Each drive wheel of our serving robot rides on a sprung fork. This part hangs the fork's pivot from the base plate. We need 120 a year.

Datum: the pivot axis, which lies across the robot, and the middle of its length. The plate's underside is 72 mm above. It has four 6.6 mm holes at ±16 mm along the axis and ±9 mm across, and two reamed 5.08 mm holes at ±22 mm on the centre line for 5 × 12 mm dowels.

The fork's cheeks are 60 mm apart. The pin runs in two flanged bronze bushes, 20 mm outside, with flanges 2 mm thick and 20 mm of body behind them. The fork's web passes 28.5 mm ahead of the axis, the motor 65 mm behind, and the floor is 48 mm below.

The wheel loads the fork with up to 430 N, 65 mm outboard of the middle, and with 258 N fore and aft. The fork swings 5° each way, indoors.

The block must hold two bushes in line and stay square to the plate. At 120 a year a casting tool doesn't pay, so it is milled from 6061-T6 bar, with outline, mounting face and bore cut in one set-up.

The length is 55.3 mm. With two 2 mm flanges that leaves 0.35 mm of play at each cheek. The bore is 20 mm H7 for the pressed bushes, and the underside is rounded at 16 mm radius, leaving a 6 mm wall.

The wheel's offset gives 430 N × 65 mm = 28 N m. The bush bodies are centred 35 mm apart, so this alone puts about 800 N on each.

The block is 32 mm wide. The offset and the fore-and-aft force together pull the worst screw with less than 1,000 N, little for an M6. The threads are 15 mm deep because they are in aluminium. Two dowels, pressed 6 mm into 4.98 mm holes, set the wheel's direction, which the screws' clearance would leave loose.

CAD program (FreeCAD, mm):

```python
"""Pivot block."""

import FreeCAD as App
import Part
from FreeCAD import Vector

PITCH = {3: 0.5, 4: 0.7, 5: 0.8, 6: 1, 8: 1.25}
DOWEL = (5, 12)
DOWEL_TIGHT = 4.98
BASE_Z = 120
PIVOT_Z = 48
PIVOT_LENGTH = 60
BUSH_D = 20
BUSH_FLANGE = 2
END_PLAY = 0.35
BLOCK_LENGTH, BLOCK_WIDTH, BLOCK_TOP = PIVOT_LENGTH - 2 * (BUSH_FLANGE + END_PLAY), 32, BASE_Z - PIVOT_Z
BLOCK_SCREWS = [(x, y) for x in (16, -16) for y in (9, -9)]
BLOCK_DOWELS = [(22, 0), (-22, 0)]
BLOCK_SEAT = DOWEL[1] / 2 + 0.5
BLOCK_THREAD = 15


def bore(shape, place, d, depth):
    """A round hole in the shape, from a place down z."""
    return shape.cut(Part.makeCylinder(d / 2, depth, place - Vector(0, 0, depth)))


def tapped(shape, place, d, depth):
    """A blind tapped hole, drilled three pitches deeper than its thread."""
    shape = bore(shape, place, d, depth)
    return bore(shape, place, d - PITCH[d], depth + 3 * PITCH[d])


def make_pivot_block():
    x0, r = -BLOCK_LENGTH / 2, BLOCK_WIDTH / 2
    left, right = Vector(x0, -r, 0), Vector(x0, r, 0)
    top_left, top_right = Vector(x0, -r, BLOCK_TOP), Vector(x0, r, BLOCK_TOP)
    profile = Part.Wire([
        Part.Arc(left, Vector(x0, 0, -r), right).toShape(),
        Part.LineSegment(right, top_right).toShape(),
        Part.LineSegment(top_right, top_left).toShape(),
        Part.LineSegment(top_left, left).toShape(),
    ])
    block = Part.Face(profile).extrude(Vector(BLOCK_LENGTH, 0, 0))
    block = block.cut(Part.makeCylinder(BUSH_D / 2, BLOCK_LENGTH, Vector(x0, 0, 0), Vector(1, 0, 0)))  # H7
    rims = [e for e in block.Edges if isinstance(e.Curve, Part.Circle) and e.Curve.Radius < BLOCK_WIDTH / 2 - 1]
    block = block.makeChamfer(0.5, rims)
    for x, y in BLOCK_SCREWS:
        block = tapped(block, Vector(x, y, BLOCK_TOP), 6, BLOCK_THREAD)
    for x, y in BLOCK_DOWELS:
        block = bore(block, Vector(x, y, BLOCK_TOP), DOWEL_TIGHT, BLOCK_SEAT)
        block = bore(block, Vector(x, y, BLOCK_TOP), 4.8, BLOCK_SEAT + 0.5)
    return block


result = make_pivot_block()
Part.show(result)
```
